Close a mower's electronics tub. Heights are from the tub's rim, x from the centre line, y rearward from the drive axle.

- Rim corners: (±31, −367), (±42, −337), (±69, −332), (±100, −228), (±100, 56), (±72, 111). A 4 mm sponge cord lies in a groove 4 deep, 0.3 to 4.7 outside it.
- 3.9 mm screws: (±66, −343), (±107, −241), (±110.5, −145/−48/46), (±85, 108.5), (±59, 121.5).
- Dial hub, 14 mm: (0, −166); nine settings over 320°, held by a sprung 5 mm ball 18 mm ahead of its axis. Stop pin, 6 mm: (0, −4); its switch holder screws on at (±22, −4), height 50.
- Keys: x ±9 and ±27, y −72; digits: x ±27, y −108 to −86. Panel board screws: (±36, −111/−62), height 54.1. A glued film, 86 x 60 x 0.2, covers keys and digits.
- Sensor boards: x ±19, y −292, −240, 85, heights 24.6, 44.5, 44.5.
- Charging screws: (±14, −356), height 11. Rain screws: (±8, 34). All four are M3 with an O-ring under the head; another, 3 x 1, lies under each charging contact.
- Vent for air and buzzer: a 5 mm hole at (0, 60), under the mower's shell, closed from inside by a glued 14 mm IP67 membrane.
- Rubber buffers, 19.6 mm bore: (±58, −250), (±40, 74), seated at 64, for 114 N bumps.

Sun, IPX5, 20,000 a year.

Dial, keys and stop button all work through this piece, so I make it one moulding and seal each opening where it occurs. ASA stands the sun, and the walls are 2.5 mm.

A tongue 1.3 mm high runs round the underside and presses into the cord's groove. It leaves 2.7 of 4 mm, a squeeze of about a third.

The deck lies 54 mm above the rim, with a console 8 mm higher for the controls. Round the dial's hub a collar leaves 1.6 mm for a 2 mm O-ring. The stop pin gets a sleeve with a 1.3 mm gap for a 1.5 mm ring.

The vent's membrane is the weak spot. IP67 stands for 1 m of water, or 10 kPa, but an IPX5 jet (12.5 l/min from a 6.3 mm nozzle, so 6.7 m/s) can strike with 22 kPa. The mower's shell keeps a direct jet off the hole; a spray test with the shell on must still prove it.

The buffers sit on hollow posts 20 mm across that stand only 10 mm above the deck, so a 114 N bump hardly bends them. Coring them keeps the wall even and avoids sink marks.

Bosses for boards and switch holder hang from the roof, so the controls are fitted on the bench. All of it draws straight up and down, without slides.

CAD program (CadQuery, mm):

```python
"""Cover. z is the height above the ground, where the tub's rim lies at 140; x and y are the brief's."""

import math
import cadquery as cq

WALL = 2.5
DRAFT = 1  # degrees, on walls
RIB_DRAFT = 0.6  # on ribs, bosses and bores
CORNER_R = WALL / 2
CLEAR = 4.4
BOSS = 8.4
SMALL_PILOT = 2.3
SMALL_BOSS = 6.2
BUFFERS = [(58, -250), (40, 74)]
BUFFER_POST, BUFFER_TOP = 20, 204
HALL_Y = (-240, 85)  # of the two upper sensor boards
RIM = [(31, -367, 12), (42, -337, 10), (69, -332, 12), (100, -228, 40), (100, 56, 30), (72, 111, 14)]
RIM_Z = 140
FLANGE = 7.2
GROOVE = (0.3, 4.7)  # for the seal cord, from and to outside the wall
TONGUE_H = 1.3
RIM_SCREWS = [(66, -343), (107, -241), (110.5, -145), (110.5, -48), (110.5, 46)]
BAR_SCREWS = [(85, 108.5), (59, 121.5)]
SWIVEL_Y = -292
DIAL_Y, DIAL_RANGE, DIAL_STEPS = -166, 160, 9
BALL_D = 5
DETENT_R = 18
DETENT_SEAT = 202
DETENT_BOSS = 10.5
DETENT_TOP = 216.9
DIAL_RING, DIAL_RING_Z = (14, 2), 204.6  # the O-ring round the dial's hub, and its ledge in the cover
DECK_Z, DECK_EDGE, COVER_NOSE = 194, 184, [(-400, 151), (-343, 151), (-262, 194)]
CONSOLE, CONSOLE_Z = (-52, 52, -216, 42), 202
PANEL = (-48, 48, -120, -48)
PANEL_Z = 204
OVERLAY = (-43, 43, -116, -56)
OVERLAY_T = 0.2
WINDOW = (-27, 27, -108, -86)  # for the display
KEYS_X = (-27, -9, 9, 27)
KEYS_Y = -72
KEY_HOLE = 15
KEY_HEIGHT, KEY_GAP = 9.5, 0.2
DIAL_SKIRT_R = 35
SCALE_R = 44
LOBE_TURN = -35
STOP_Y = -4  # of its pin, under the middle of its face
STOP_BASE = (-42, 42, -41, 24)
STOP_PIN = (6, 5)
STOP_SLEEVE = (194, 209.6)  # foot, top; with the holder's floor it guides the pin over 49
STOP_GLAND = (8.6, 2)
HOLDER_Z = 190
HOLDER_SCREW_X = 22
VENT = (0, 60, 5)  # x, y and diameter of the hole by which the tub breathes and the buzzer sounds
RAIN = (8, 34)  # electrodes
CONTACT_SCREW = (14, -356)
CONTACT_PIP = 7  # from the screw to the pip that keeps it from turning
TERMINAL_PAD = 0.8
CONTACT_GLAND = (5.6, 0.75)
BOARD_T = 1.6
PANEL_HOLES = [(36, -111), (36, -62)]
HALL_HOLES = [(19, 0)]
HALL_BOARDS = [(HALL_Y[0], 182.9), (HALL_Y[1], 182.9), (SWIVEL_Y, 163)]  # y, underside


def both(half):
    """A whole outline from its left half."""
    return list(half) + [(-x, y, r) for x, y, r in reversed(half) if x]


def mirrored(spots):
    return [(side * x, y) for side in (1, -1) for x, y in spots]


def oblong(x0, x1, y0, y1, r=0):
    return [(x1, y0, r), (x1, y1, r), (x0, y1, r), (x0, y0, r)]


def around(r, angle, x=0, y=0):
    return (x + r * math.cos(math.radians(angle)), y + r * math.sin(math.radians(angle)))


def slope(degrees):
    return math.tan(math.radians(degrees))


def outline(corners, inset=0, z=0):
    """The wire round anticlockwise corners (x, y, radius), moved inward by inset, at height z."""
    spots = [cq.Vector(x, y) for x, y, _ in corners]
    bends = []
    for k, (spot, (_, _, r)) in enumerate(zip(spots, corners)):
        a, b = (spot - spots[k - 1]).normalized(), (spots[(k + 1) % len(spots)] - spot).normalized()
        turn = math.atan2(a.cross(b).z, a.dot(b))
        inward = cq.Vector(-a.y - b.y, a.x + b.x).normalized()
        spot = spot + inward * (inset / math.cos(turn / 2))
        r = max(r - math.copysign(1, turn) * inset, 0.3) if r else 0
        reach = r * abs(math.tan(turn / 2))
        bends.append((spot - a * reach, spot + inward * math.copysign(r / math.cos(turn / 2) - r, turn), spot + b * reach, r))
    edges = []
    for (start, middle, end, r), after in zip(bends, bends[1:] + bends[:1]):
        if r:
            edges.append(cq.Edge.makeThreePointArc(start, middle, end))
        edges.append(cq.Edge.makeLine(end, after[0]))
    return cq.Wire.assembleEdges(edges).moved(cq.Location((0, 0, z)))


def tiers(corners, *steps):
    """One outline lofted through steps (z, inset)."""
    return cq.Solid.makeLoft([outline(corners, inset, z) for z, inset in steps], True)


def prism(corners, z0, z1, draft=DRAFT, inset=0):
    """An outline that holds at z0 and narrows toward z1."""
    return tiers(corners, (z0, inset), (z1, inset + abs(z1 - z0) * slope(draft)))


def pin(d, z0, z1, x=0, y=0, draft=RIB_DRAFT):
    """A round boss or bore that has its diameter at z0 and narrows toward z1."""
    height, at, way = abs(z1 - z0), cq.Vector(x, y, z0), cq.Vector(0, 0, z1 - z0)
    if draft:
        return cq.Solid.makeCone(d / 2, d / 2 - height * slope(draft), height, at, way)
    return cq.Solid.makeCylinder(d / 2, height, at, way)


def pins(d, z0, z1, spots, draft=RIB_DRAFT):
    return cq.Workplane("XY").newObject([pin(d, z0, z1, x, y, draft) for x, y in spots])


def rib(a, b, thick, z0, z1, draft=RIB_DRAFT):
    """A wall from a to b in plan, that has its thickness at z0."""
    side = cq.Vector(a[1] - b[1], b[0] - a[0]).normalized() * (thick / 2)
    return prism([(p[0] + k * side.x, p[1] + k * side.y, 0) for p, k in ((a, -1), (b, -1), (b, 1), (a, 1))], z0, z1, draft)


def corners_of(edges, way):
    """Those of the edges at which two faces meet at 50 degrees or more: inside corners with way -1, outside ones with 1."""
    body = edges.findSolid()

    def is_corner(edge):
        faces = edge.ancestors(body, "Face").Faces()
        if len(faces) < 2:
            return False
        spot = edge.positionAt(0.5)
        a, b = faces[0].normalAt(spot), faces[1].normalAt(spot)
        if math.degrees(a.getAngle(b)) < 50:
            return False
        # a step out of one face and into the other stays in the material only at an inside corner
        return body.isInside(spot + (a - b) * 0.01) == (way < 0)

    return edges.filter(is_corner)


def at_height(edges, *heights):
    """Those of the edges that lie level at one of the heights."""
    return edges.filter(lambda edge: any(all(abs(edge.positionAt(u).z - z) < 0.01 for u in (0, 0.5, 1)) for z in heights))


def cover_body(wall):
    lean = (DECK_EDGE - RIM_Z) * slope(2 * DRAFT)
    nose = (
        cq.Workplane("YZ")
        .polyline(
            [(y + wall / 4, z - wall) for y, z in COVER_NOSE[:2]]
            + [(COVER_NOSE[2][0] + wall / 4 + 8.1, DECK_Z - wall + 4.3), (COVER_NOSE[0][0], DECK_Z + 5)]
        )
        .close()
        .extrude(250, both=True)
    )
    return (
        cq.Workplane(obj=tiers(both(RIM), (RIM_Z, wall), (DECK_EDGE - wall / 4, lean + wall), (DECK_Z - wall, lean + 6 + wall / 2)))
        .cut(nose)
        .union(prism(oblong(*CONSOLE, 14), CONSOLE_Z - wall, DECK_Z - wall - 1, -25, wall * 0.65))
        .union(prism(oblong(*PANEL, 12), PANEL_Z - wall, CONSOLE_Z - wall - 0.5, -40, wall / 2 + 1))
    )


OVERLAY_OUTLINE = oblong(*OVERLAY, 8)
PANEL_BOARD_TOP = PANEL_Z - OVERLAY_T - KEY_GAP - KEY_HEIGHT
HALL_SPOTS = [(x, y, z) for y, z in HALL_BOARDS for x, _ in mirrored(HALL_HOLES)]
HOLDER_SPOTS = mirrored([(HOLDER_SCREW_X, STOP_Y)])
DETENT_Y = DIAL_Y - DETENT_R
NOSE_TOP = COVER_NOSE[0][1]
CONTACT_PIPS = mirrored([(CONTACT_SCREW[0], CONTACT_SCREW[1] + CONTACT_PIP)])

under, ring = CONSOLE_Z - WALL, CONSOLE_Z + 1
middle = sum(GROOVE) / 2

room = cover_body(WALL)
room = corners_of(room.edges().filter(lambda edge: edge.positionAt(0.5).z > RIM_Z + 1), 1).fillet(CORNER_R)
tongue = cq.Workplane(obj=prism(both(RIM), RIM_Z, RIM_Z - TONGUE_H, 5, -middle - 1)).cut(
    prism(both(RIM), RIM_Z, RIM_Z - TONGUE_H, -5, -middle + 1)
)

cover = cover_body(0).union(prism(both(RIM), RIM_Z, RIM_Z + WALL, inset=-FLANGE))
cover = corners_of(at_height(cover.edges(), RIM_Z + WALL, DECK_Z, CONSOLE_Z), -1).fillet(CORNER_R)
cover = (
    cover.union(pins(BOSS + 0.4, RIM_Z, RIM_Z + WALL, mirrored(RIM_SCREWS + BAR_SCREWS)))
    .cut(room)
    .union(tongue)
    .cut(pins(CLEAR, RIM_Z, RIM_Z + WALL, mirrored(RIM_SCREWS + BAR_SCREWS), 0))
)

# dial: scale ring with its ticks, the collar for its O-ring and the detent's boss
cover = cover.union(pin(2 * SCALE_R, CONSOLE_Z, ring, 0, DIAL_Y, 30))
for a in range(DIAL_STEPS):
    turn = LOBE_TURN - DIAL_RANGE + a * 2 * DIAL_RANGE / (DIAL_STEPS - 1)
    cover = cover.cut(rib(around(DIAL_SKIRT_R + 2, turn, 0, DIAL_Y), around(SCALE_R - 2, turn, 0, DIAL_Y), 1.2, ring, ring - 0.4, 10))
bore, cord = DIAL_RING
cover = (
    cover.union(pin(bore + 8, CONSOLE_Z, ring + 6, 0, DIAL_Y))
    .union(pin(DETENT_BOSS + 0.2, CONSOLE_Z, DETENT_TOP, 0, DETENT_Y))
    .cut(pin(bore + 0.8, under, DIAL_RING_Z, 0, DIAL_Y))
    .cut(pin(bore + 1.7 * cord, DIAL_RING_Z, ring + 6, 0, DIAL_Y, -RIB_DRAFT))
    .cut(pin(BALL_D + 0.2, DETENT_TOP, DETENT_SEAT, 0, DETENT_Y))
)

# panel
cover = (
    cover.cut(prism(OVERLAY_OUTLINE, PANEL_Z - OVERLAY_T, PANEL_Z, 0, -0.2))
    .cut(prism(oblong(*WINDOW, 2), PANEL_Z, under, 0))
    .cut(pins(KEY_HOLE, PANEL_Z, under, [(x, KEYS_Y) for x in KEYS_X], 0))
)

# stop button: its sleeve, and the curb that keeps it from turning
foot, top = STOP_SLEEVE
curb_x = STOP_BASE[1] - WALL - 1.9
curb = rib((curb_x, STOP_Y - 13), (curb_x, STOP_Y + 15), 2, CONSOLE_Z - 1, CONSOLE_Z + 4)
cover = (
    cover.union(pin(STOP_GLAND[0] + 4.4, CONSOLE_Z - 1, top, 0, STOP_Y))
    .union(pin(STOP_PIN[0] + 5, under + 1, foot, 0, STOP_Y))
    .cut(pin(STOP_PIN[0] + 0.45, foot, top, 0, STOP_Y))
    .cut(pin(STOP_GLAND[0], top, top - STOP_GLAND[1], 0, STOP_Y, 0))
    .union(curb)
    .union(curb.mirror("YZ"))
)
for spots, z, ceiling in ((mirrored(PANEL_HOLES), PANEL_BOARD_TOP, PANEL_Z - WALL), (HOLDER_SPOTS, HOLDER_Z, under)):
    cover = cover.union(pins(SMALL_BOSS, z, ceiling + 0.5, spots, -RIB_DRAFT)).cut(pins(SMALL_PILOT, z, ceiling + 0.3, spots, 0))
inside = cover_body(WALL - 0.5)
for x, y, z in HALL_SPOTS:
    cover = cover.union(
        cq.Workplane(obj=pin(SMALL_BOSS, z + BOARD_T, DECK_Z, x, y, -RIB_DRAFT))
        .intersect(inside)
        .cut(pin(SMALL_PILOT, z + BOARD_T, z + BOARD_T + 7, x, y, 0))
    )

# posts for the rubber buffers
cover = cover.union(pins(BUFFER_POST, BUFFER_TOP, DECK_Z - 1, mirrored(BUFFERS), -RIB_DRAFT)).cut(
    pins(BUFFER_POST - 2 * WALL, DECK_Z - WALL, BUFFER_TOP - WALL, mirrored(BUFFERS))
)
cover = corners_of(at_height(cover.edges(), DECK_Z, BUFFER_TOP - WALL), -1).fillet(CORNER_R)

cover = cover.union(pins(2.8, NOSE_TOP - 1, NOSE_TOP + 1.5, CONTACT_PIPS))
for spot, z in ((CONTACT_SCREW, NOSE_TOP), (RAIN, CONSOLE_Z)):
    cover = cover.union(pins(7.4, z - 1, z - WALL - TERMINAL_PAD, mirrored([spot]))).cut(
        pins(3.2, z, z - WALL - TERMINAL_PAD, mirrored([spot]), 0)
    )
cover = cover.cut(pins(CONTACT_GLAND[0], NOSE_TOP, NOSE_TOP - CONTACT_GLAND[1], mirrored([CONTACT_SCREW]), 0)).cut(
    pin(VENT[2], DECK_Z, DECK_Z - WALL, *VENT[:2], 0)
)

result = cover
```
